An optical encoder reads a 30 mm glass disc on the end of a motor shaft; this piece holds its lamp and its board true to that shaft at about 100 °C. Heights are from the motor's machined rear wall, which is 3 thick and has an 18 mm hole bored in line with the bearing. The disc turns between 13.3 and 14.1 on a hub flange 16 across. The board, 48 mm round, lies at 15.8; a 2.05 hole and a slot at (-17.5, -11) and (17.5, -11) locate it, and two M3 screws at (±20, 0) clamp board and carrier to the wall. The lamp has a 5.4 mm rim, sits at 7 on the point (0, -12) and shines to the rear; its two 0.6 mm wires must get out to the board's edge. A 50 mm bore surrounds the foot. 10,000 a year.

Centring comes first. A hollow pilot, 2 long, is turned to 18.07 after moulding, in jaws that locate on the board's pegs. Pressed into the 18 mm hole, it puts the pegs, and so the sensor, on the bearing's axis. Its wall is 1.6, so 0.07 of interference stays a light press.

The rest is moulded in PBT-GF30: a cup 46 across with 1.6 walls and 1° of draft, which clears the 50 mm bore. Two posts, 6.6 at the top, take the screws' clamping up to 15.8. Two thinner ones end in 2 mm pegs, 1.5 high, for the board's hole and slot.

The lamp stands in a nest with a 5.6 hole and a seat at 7, so its light passes 12 from the axis. A 3.6 slot cuts the nest and the cup's wall, and lets the wires out sideways without a hole across the mould's draw.

The part in CadQuery (millimetres):

```python
"""Encoder carrier."""

import cadquery as cq
from math import radians, tan

M3_CLEAR = 3.4
BORE_LEAD_IN = 0.3
REAR_HOLE_D = 18
ENCODER_PCD, CARRIER_D, CARRIER_H, CARRIER_WALL, POST_D = 40, 46, 15.8, 1.6, 6.6
CARRIER_PILOT_D, CARRIER_PILOT_L = REAR_HOLE_D + 0.07, 2  # its pilot is turned to a light press in the hole that is bored with the bearing's seat
BOARD_PEGS = [(-17.5, -11), (17.5, -11)]
BOARD_PEG_D = 2
BOARD_PEG_H = 1.5
PEG_POST_D = 3.6
TRACK_R = 12
LAMP_D = 5.4
LAMP_SEAT = 7
LAMP_BOSS_H = 9
LAMP_WAY_W = 3.6


def slope(length, angle):
    return length * tan(radians(angle))


ENCODER_SCREWS = [(ENCODER_PCD / 2, 0), (-ENCODER_PCD / 2, 0)]


def cones(points, bottom_r, top_r, height, z=0):
    """Upright cones that stand at the points, at height z."""
    cone = cq.Solid.makeCone(bottom_r, top_r, height, pnt=cq.Vector(0, 0, z))
    return cq.Workplane("XY").pushPoints(points).eachpoint(cone)


r, w, lean = CARRIER_D / 2, CARRIER_WALL, slope(CARRIER_H, 1)
pilot, end, c = CARRIER_PILOT_D / 2, -CARRIER_PILOT_L, BORE_LEAD_IN
carrier = (
    cq.Workplane("XZ")
    .polyline([(pilot - w, end), (pilot - c, end), (pilot, end + c), (pilot, 0), (r, 0), (r - lean, CARRIER_H), (r - w, CARRIER_H),
               (r - w - lean, w), (pilot - w + 0.1, w)])
    .close()
    .revolve(360, (0, 0, 0), (0, 1, 0))
    .edges("%CIRCLE")
    .filter(lambda e: abs(e.radius() - (r - w - lean)) < 1e-3)
    .fillet(0.8)
)
carrier = (
    carrier
    .union(cones(ENCODER_SCREWS, POST_D / 2 + lean, POST_D / 2, CARRIER_H))
    .union(cones(BOARD_PEGS, PEG_POST_D / 2 + lean, PEG_POST_D / 2, CARRIER_H))
    .union(cq.Workplane("XY", origin=(0, 0, CARRIER_H)).pushPoints(BOARD_PEGS).circle(BOARD_PEG_D / 2).extrude(BOARD_PEG_H))
    .edges(">Z")
    .chamfer(BORE_LEAD_IN)
)

# The lamp's nest, open outward for its leads
lamp_way = (
    cq.Workplane("XY", origin=(0, -r, w))
    .slot2D(2 * (r - TRACK_R) + LAMP_WAY_W, LAMP_WAY_W, 90)
    .extrude(CARRIER_H, taper=-0.6)
)
lamp_bore = cq.Workplane("XY", origin=(0, -TRACK_R, LAMP_SEAT)).circle(LAMP_D / 2 + 0.1).extrude(LAMP_BOSS_H)
carrier = (
    carrier
    .union(cones([(0, -TRACK_R)], LAMP_D / 2 + 1.5, LAMP_D / 2 + 1.3, LAMP_BOSS_H - w, w))
    .cut(lamp_way)
    .cut(lamp_bore)
    .cut(cones(ENCODER_SCREWS, M3_CLEAR / 2 - 0.1, M3_CLEAR / 2 + 0.07, CARRIER_H))
)

result = carrier
```
